The battery of a small quadcopter slides into its belly from the tail, and is also carried loose among keys. This is the lower part of its case; a flat lid closes it. Datum: the bay's floor and the case's front end, in mm.

- Bay: 20.4 wide, up to 51 long, its lower corners filled by 45° bevels of 1.15. The lid's joint plane is 8.4 above the floor.
- Cell: 17 x 35 x 6.5, with a head 16 x 3 x 6.1 at its rear. Foam 1 thick goes at both ends and on top. It warms in use and must not rattle.
- Socket at the front, centred just under the lid: flange 8 x 4.4 x 1.2. A charging plug with a 5.8 x 3.6 shroud goes over its nose.
- Two 0.9 leads run from the cell's head to the socket.
- The 1.1 thick floor has a notch 14 wide, from 42.5 back to the tail, where a finger can grip the case. Five air slots, 12 x 1.4, lie across the floor, centred from 12 to 32 back at a pitch of 5.
- 200,000 a year.

Keys in a pocket rule out a bare pouch, so the cell gets a stiff box: injection-moulded ABS with 1.05 mm walls, 20 mm wide and 50.4 mm long.

The lower edges are bevelled by 1.3 mm to pass the bay's filled corners. That also makes the case go in only one way up.

Inside, two cross walls stand 39.4 mm apart for the 38 mm of cell and head, so each 1 mm end pad is squeezed to 0.7 mm. The depth squeezes the top pad by 0.25 mm. The front wall stops short of the lid to let the leads pass over it.

A window 6.2 mm wide in the front clears the charging plug's shroud, and ribs hold the socket's flange from below and behind. Seven slots in the floor are there to let heat out; at 1 mm wide they keep keys and pens away from the cell. In the bay they don't do their work yet: they are centred 9.5 to 39.5 mm back, midway between the bay's air slots, and the bay's solid floor, 0.1 mm below, all but shuts them. They must move 2.5 mm forward (`PACK_SLOT_Y` = 10), which puts five of them right over the bay's five.

Three ribs, 10 mm wide, hang 1.2 mm under the tail into the floor's notch, for the finger that pulls the case out.

The model, in build123d:

```python
"""Battery tray. The bay's floor is at z = 10.6 and the case's front end at y = -12; the tail is toward +y."""

import functools
import math
from build123d import *

WALL = 1.1
RIB = 1.2
BELLY_Z = 9.5
FIT = 0.1
PACK_W, PACK_Y0, PACK_Y1, PACK_Z0, PACK_Z1, PACK_PLAY = 20, -12, 38.4, 10.7, 20.1, 0.2
TRAY_WALL, PACK_KEY = 1.05, 1.3  # the tray's lower edges are bevelled and the bay's corners filled, so that the pack goes in one way up
LID_Z, TRAY_FLOOR = PACK_Z1 - WALL, PACK_Z0 + TRAY_WALL
CELL, CELL_HEAD, CELL_Y0, CELL_LEAD_D = (17, 35, 6.5), (16, 3, 6.1), -5.9, 0.9  # 651735 pouch; its head, with tabs and protection board, lies to the rear
CELL_Y1 = CELL_Y0 + CELL[1] + CELL_HEAD[1]
END_GAP = 0.7
PACK_SLOTS, PACK_SLOT, PACK_SLOT_PITCH, PACK_SLOT_Y = 7, (12, 1), 5, 12.5  # too narrow for a key or a pen, and between the belly's slots
GRIP_W = 10
GRIP_Y = 35
GRIP_PITCH = 2.2
POLE_D = 1
SHROUD = (5.8, 3.6)
SOCKET_FLANGE = (8, 4.4, 1.2)
POLE_Z, SOCKET_Y = LID_Z - SHROUD[1] / 2 - FIT, PACK_Y0 + TRAY_WALL


def level(z):
    return Plane.XY.offset(z)


def tan(degrees):
    return math.tan(math.radians(degrees))


def rounded(corners, z=0, inset=0):
    """A face on the level z through anticlockwise corners (x, y, radius), drawn in by inset."""
    points = []
    for before, (x, y, r), after in zip(corners[-1:] + corners, corners, corners[1:] + corners[:1]):
        a, b = Vector(x - before[0], y - before[1]).normalized(), Vector(after[0] - x, after[1] - y).normalized()
        inward = Vector(-a.Y - b.Y, a.X + b.X) / (1 + a.dot(b))
        points.append((Vector(x, y) + inward * inset, r and r - math.copysign(inset, a.cross(b).Z)))
    with BuildSketch(level(z)) as face:
        Polygon(*[p for p, _ in points], align=None)
        for point, radius in points:
            if radius > 0.3:
                fillet(face.vertices().sort_by_distance(point)[0], radius)
    return face.sketch


def drafted(sketch, z, taper):
    """A level sketch drawn out to the height z, with sides that lean in by taper."""
    start = sketch.faces()[0].center().Z
    with BuildPart() as prism:
        extrude(sketch, abs(z - start), dir=(0, 0, z - start))
        if taper:
            draft(prism.faces() - prism.faces().filter_by(Plane.XY), Plane((0, 0, start), z_dir=(0, 0, z - start)), taper)
    return prism.part


def block(x0, x1, y0, y1, z0, z1, taper=0):
    """A box drawn at z0, which narrows by taper toward z1."""
    with BuildSketch(level(z0)) as plan:
        with Locations(((x0 + x1) / 2, (y0 + y1) / 2)):
            Rectangle(abs(x1 - x0), abs(y1 - y0))
    return drafted(plan.sketch, z1, taper)


def both(shape):
    return [shape, shape.mirror(Plane.YZ)]


def pack_plan(inset=0):
    half = PACK_W / 2
    return rounded([(-half, PACK_Y0, 1.5), (half, PACK_Y0, 1.5), (half, PACK_Y1, 1.5), (-half, PACK_Y1, 1.5)], LID_Z, inset)


def tray_hull(inset=0):
    half, low = PACK_W / 2 - PACK_KEY - inset * tan(22.5), PACK_Z0 + inset
    with BuildPart() as hull:
        add(drafted(pack_plan(inset), low, 0.5))
        chamfer(hull.edges().group_by(Axis.Z)[0], 0.3)
        with BuildSketch(Plane.XZ):
            Polygon((-half + 1, low - 1), (half - 1, low - 1), (half + 10, low + 10), (-half - 10, low + 10), align=None)
        extrude(amount=2 * PACK_Y1, both=True, mode=Mode.INTERSECT)
    return hull.part


def tray_window():
    """For the socket's nose, and the shroud that goes over it."""
    half = SHROUD[0] / 2 + PACK_PLAY
    return block(-half, half, PACK_Y0 - 1, SOCKET_Y + 0.1, LID_Z - SHROUD[1] - 2 * FIT, LID_Z)


@functools.cache
def make_battery_tray():
    root, front, rear, under_leads = TRAY_FLOOR - 0.2, CELL_Y0 - END_GAP, CELL_Y1 + END_GAP, POLE_Z - POLE_D / 2 - FIT
    with BuildPart() as ribs:
        add(block(-PACK_W / 2, PACK_W / 2, front - RIB, front + 0.03, root, LID_Z - CELL_LEAD_D - 0.2, 0.5))  # the cell lies between two walls, padded at both ends
        add(block(-PACK_W / 2, PACK_W / 2, rear - 0.03, rear + RIB, root, under_leads, 0.5))
        add(both(block(SOCKET_FLANGE[0] / 2 - RIB + 0.2, SOCKET_FLANGE[0] / 2 + 0.2, PACK_Y0, front - 0.2, root, under_leads, 0.5)))  # under and behind the socket's flange
        add(block(-PACK_W / 2, PACK_W / 2, PACK_Y0, SOCKET_Y + SOCKET_FLANGE[2] + FIT / 2, LID_Z - FIT / 2 - SOCKET_FLANGE[1], LID_Z), mode=Mode.SUBTRACT)
        add(tray_hull(TRAY_WALL / 2), mode=Mode.INTERSECT)
    with BuildPart() as tray:
        add(tray_hull())
        add(tray_hull(TRAY_WALL), mode=Mode.SUBTRACT)
        add(ribs.part)
        add(tray_window(), mode=Mode.SUBTRACT)
        with BuildSketch(level(PACK_Z0)):
            with Locations((0, PACK_SLOT_Y)):
                with GridLocations(0, PACK_SLOT_PITCH, 1, PACK_SLOTS):
                    SlotOverall(*PACK_SLOT)
        extrude(amount=TRAY_WALL, mode=Mode.SUBTRACT)
        with BuildSketch(level(PACK_Z0)):
            with Locations((0, GRIP_Y)):
                with GridLocations(0, GRIP_PITCH, 1, 3):
                    SlotOverall(GRIP_W, WALL)
        extrude(amount=BELLY_Z - PACK_Z0)
    return tray.part


result = make_battery_tray()
```
